On a dicing saw this table steps the spindle's column from street to street. It rides on four guide blocks whose level tops are the datum, centred at ±80 along the travel and ±110 across. Each block is 44 wide and has four M5 threads on 36 × 32. The ball nut's bracket meets the same level at −92 along, with four M6 threads on 16 × 36. On top stands an iron column with a foot 248 long and 25 thick; its M8 holes lie at ±113 along and −5, −60 and −110 across. A linear scale of 244 × 14 is glued underneath, 76 to the same side as the column. The load above is about 80 kg, and the screw pushes with up to 2,100 N. Sag should stay under 3 µm. The place is dry; 200 a year.

Sag settles material and thickness together. A C45 plate 30 thick and 248 long, with all 80 kg midway between the rails, sags 780 × 220³ / (48 × 210,000 × 558,000) = 1.5 µm. Aluminium of that thickness would sag over 4.

The plate is milled from bar, ground on both faces and blackened. It measures 248 × 280, which carries the column's whole foot and the scale. A lip 3 high along one edge lies against the two blocks on that side and sets the table straight on its master rail.

The M5 and M6 heads are sunk, so that the column stands on a clear face. The column's six M8 threads are blind and start from the top. Two 6 mm dowel holes are reamed together with the column, so it returns to its place after it has been taken off.

The part in build123d (millimetres):

```python
"""Y table. The origin lies at the ball screw's shoulder, level with the rail seats: the block tops are at Z 30, and the middle of the four blocks is at X 45."""

from dataclasses import dataclass, replace
from build123d import *

UP = (0, 0, 1)
DOWN = (0, 0, -1)
RIGHT = (1, 0, 0)
LEFT = (-1, 0, 0)
BACK = (0, 1, 0)
SIDES = (-1, 1)
CUT = Mode.SUBTRACT
CHUCK_X = 168
CHUCK_Y = 222
SHOULDER_H = 3
RAIL_PITCH = 60
RAIL_END = 20
BLOCK_TOP = 30
SCREW_Z = -12
TROUGH_Z = -47
NUT_XS = (-62, -32)
BRACKET_L = 82
NUT_X = sum(NUT_XS) / 2
DOG_HALF = 12
LIMIT_Y = -39
Y_TABLE_HALF = 140
COLUMN_FOOT = (124, 25)
COLUMN_BOLT_Y = 113


@dataclass(frozen=True)
class Feed:
    """A ball-screw axis. Its X runs toward the motor from the screw's shoulder, its Z rises from the rail seats."""
    name: str
    origin: tuple
    along: tuple
    up: tuple
    travel: float
    lead: float
    gauge: float
    rail_from: float
    rail_holes: int
    table_at: float
    table_t: float
    spread: float
    screw_length: float
    motor_length: float
    cable_side: int
    overruns: tuple
    nipple_way: int = -1
    spare: float = 0  # of the travel, between its place as drawn and the home buffer

    @property
    def span(self):
        return self.spare - self.travel, self.spare

    @property
    def place(self):
        return Plane(self.origin, self.along, self.up).location

    @property
    def rail_length(self):
        return (self.rail_holes - 1) * RAIL_PITCH + 2 * RAIL_END

    @property
    def rails(self):
        return [Pos(self.rail_from, s * self.gauge) for s in SIDES]

    @property
    def blocks(self):
        return [Pos(self.table_at + e * self.spread, s * self.gauge) * Rot(0, 0, 90 - 90 * e) for s in SIDES for e in SIDES]

    @property
    def buffers(self):
        """The faces that the nut bracket meets."""
        return [Pos(NUT_XS[1] + self.span[1], 0, TROUGH_Z), Pos(NUT_XS[0] + self.span[0], 0, TROUGH_Z) * Rot(0, 0, 180)]

    @property
    def limits(self):
        """The dog shades each sensor its overrun before the buffer; the first also gives home."""
        return [Pos(x, LIMIT_Y, TROUGH_Z) for x in (NUT_X + DOG_HALF + self.span[1] - self.overruns[0], NUT_X - DOG_HALF + self.span[0] + self.overruns[1])]

    @property
    def outlet(self):
        return Pos(BRACKET_L + self.motor_length - 37, -self.cable_side * LIMIT_Y, SCREW_Z - 12)


X_FEED = Feed("X", (131, CHUCK_Y, 660), RIGHT, UP, travel=340, lead=10, gauge=85, rail_from=-421, rail_holes=10, table_at=CHUCK_X - 131, table_t=25, spread=65, screw_length=423, motor_length=100, cable_side=-1, overruns=(4, 4))
Y_FEED = Feed("Y", (50, 755, 740), BACK, UP, travel=220, lead=5, gauge=110, rail_from=-295, rail_holes=8, table_at=45, table_t=30, spread=80, screw_length=303, motor_length=85, cable_side=-1, overruns=(2, 2))
Z_FEED = Feed("Z", (40, 800, 1120), UP, LEFT, travel=32.2, lead=2, gauge=75, rail_from=-242, rail_holes=4, table_at=-120, table_t=20, spread=55, screw_length=105, motor_length=125, cable_side=1, overruns=(1, 0.2),
              nipple_way=1, spare=4)
FEEDS = (X_FEED, Y_FEED, Z_FEED)
X_TABLE_TOP, Y_TABLE_TOP = (f.origin[2] + BLOCK_TOP + f.table_t for f in FEEDS[:2])


def facing(point, way):
    """The place at point whose Z looks along way."""
    return Plane(point, z_dir=way).location


def corners(u, v):
    return [(a * u, b * v) for a in SIDES for b in SIDES]


def about(middle, half):
    return middle - half, middle + half


COLUMN_DOWELS = [(x, Z_FEED.origin[1] + s * COLUMN_BOLT_Y, Y_TABLE_TOP - 12) for x, s in zip((82, 135), SIDES)]
HEADS = {"Cap": {3: (5.5, 3), 4: (7, 4), 5: (8.5, 5), 6: (10, 6), 8: (13, 8), 12: (18, 12)}, "Button": {3: (5.7, 1.65), 4: (7.6, 2.2)}, "Sunk": {3: (6.72, 1.86)}}
PITCH = {3: 0.5, 4: 0.7, 5: 0.8, 6: 1, 8: 1.25, 12: 1.75, 16: 2}
CLEARANCE = {3: 3.4, 4: 4.5, 5: 5.5, 6: 6.6, 8: 9, 12: 13.5}
RIVET_NUT_D = {3: 5, 4: 6, 5: 7}
CLINCH_NUTS = {3: (4.2, 6.3, 1.5), 4: (5.4, 7.9, 2)}


@dataclass(frozen=True)
class Fixing:
    """Like screws. Each place lies under a head; the shank passes grip before its thread bites. A thin wall has a nut."""
    head: str
    d: int
    length: int
    grip: float
    places: tuple
    nut: str = ""
    wall: float = 0

    @property
    def name(self):
        return f"{self.head} screw M{self.d}x{self.length}"

    @property
    def nut_name(self):
        return f"{self.nut} nut M{self.d}"

    @property
    def hole(self):
        return RIVET_NUT_D[self.d] if self.nut == "Rivet" else CLINCH_NUTS[self.d][0] if self.nut else self.d

    def in_tube(self):
        return replace(self, nut="Rivet", wall=0)

    def in_sheet(self, wall):
        return replace(self, nut="Clinch", wall=wall)

    def at(self, *places):
        return replace(self, places=tuple(place * seat for place in places for seat in self.places))

    def seen_from(self, place):
        return self.at(place.inverse())


def fixing(head, d, length, way, grip, seats):
    return Fixing(head, d, length, grip, tuple(facing(seat, -Vector(way)) for seat in seats))


BLOCK_SCREWS = fixing("Cap", 5, 20, DOWN, 14, [(u, v, BLOCK_TOP + 14) for u, v in corners(18, 16)])
NUT_BRACKET_SCREWS = fixing("Cap", 6, 25, DOWN, 13, [(NUT_X + u, v, BLOCK_TOP + 13) for u, v in corners(8, 18)])
COLUMN_SCREWS = fixing("Cap", 8, 40, DOWN, COLUMN_FOOT[1], [(x, Z_FEED.origin[1] + s * COLUMN_BOLT_Y, Y_TABLE_TOP + COLUMN_FOOT[1]) for x in (55, 110, 160) for s in SIDES])


def block(xs, ys, zs, mode=Mode.ADD):
    with Locations((sum(xs) / 2, sum(ys) / 2, sum(zs) / 2)):
        Box(abs(xs[1] - xs[0]), abs(ys[1] - ys[0]), abs(zs[1] - zs[0]), mode=mode)


def rounds(places, d, zs, mode=Mode.ADD):
    with Locations(*[place * Pos(0, 0, sum(zs) / 2) for place in places]):
        Cylinder(d / 2, abs(zs[1] - zs[0]), mode=mode)


def clear(screws, sink=0):
    """Clearance holes, countersunk or counterbored sink deep."""
    head_d, head_h = HEADS[screws.head][screws.d]
    rounds(screws.places, CLEARANCE[screws.d], (-screws.grip, 0), CUT)
    if sink:
        rounds(screws.places, head_d + 1, (0, sink), CUT)
    if screws.head == "Sunk":
        with Locations(*[place * Pos(0, 0, -head_h / 2) for place in screws.places]):
            Cone(screws.d / 2, head_d / 2, head_h, mode=CUT)


def tap(screws):
    """Tapped holes, or plain ones for the screws' nuts."""
    rounds(screws.places, screws.hole, (-screws.length - 3 * PITCH[screws.d], -screws.grip), CUT)


def outline(points):
    """A face through (u, v), or (u, v, radius) at a rounded corner."""
    area = sum(a[0] * b[1] - b[0] * a[1] for a, b in zip(points, points[1:] + points[:1]))
    with BuildSketch(mode=Mode.PRIVATE) as sketch:
        Polygon(*[p[:2] for p in points[::1 if area > 0 else -1]], align=None)
        for u, v, radius in (p for p in points if len(p) == 3):
            fillet(sketch.vertices().sort_by_distance((u, v, 0))[0], radius)
    return sketch.sketch


def oblong(us, vs, radius=None):
    return [(u, v, radius) if radius else (u, v) for u, v in ((us[0], vs[0]), (us[1], vs[0]), (us[1], vs[1]), (us[0], vs[1]))]


def prism(axis, shape, span, mode=Mode.ADD):
    """Extrudes an outline or sketch along X (drawn in y, z), Y (x, z) or Z (x, y)."""
    plane, way = {"X": (Plane.YZ, RIGHT), "Y": (Plane.XZ, BACK), "Z": (Plane.XY, UP)}[axis]
    face = outline(shape) if isinstance(shape, list) else shape
    extrude(Pos(Vector(way) * min(span)) * (plane * face), abs(span[1] - span[0]), dir=way, mode=mode)


def table(feed, xs, ys):
    """A plate on four blocks; the master blocks lie against the lip along one edge."""
    lip = BLOCK_TOP - SHOULDER_H
    prism("Z", oblong(xs, ys, 8), (lip, BLOCK_TOP + feed.table_t))
    block(xs, (ys[0], feed.gauge + 22), (lip, BLOCK_TOP), CUT)
    clear(BLOCK_SCREWS.at(*feed.blocks), sink=feed.table_t)
    clear(NUT_BRACKET_SCREWS, sink=feed.table_t)


with BuildPart() as p:
    table(Y_FEED, about(Y_FEED.table_at, COLUMN_FOOT[0]), about(0, Y_TABLE_HALF))
    tap(COLUMN_SCREWS.seen_from(Y_FEED.place))
    rounds([Y_FEED.place.inverse() * Pos(point) for point in COLUMN_DOWELS], 6, about(0, Y_FEED.table_t), CUT)

result = p.part
```
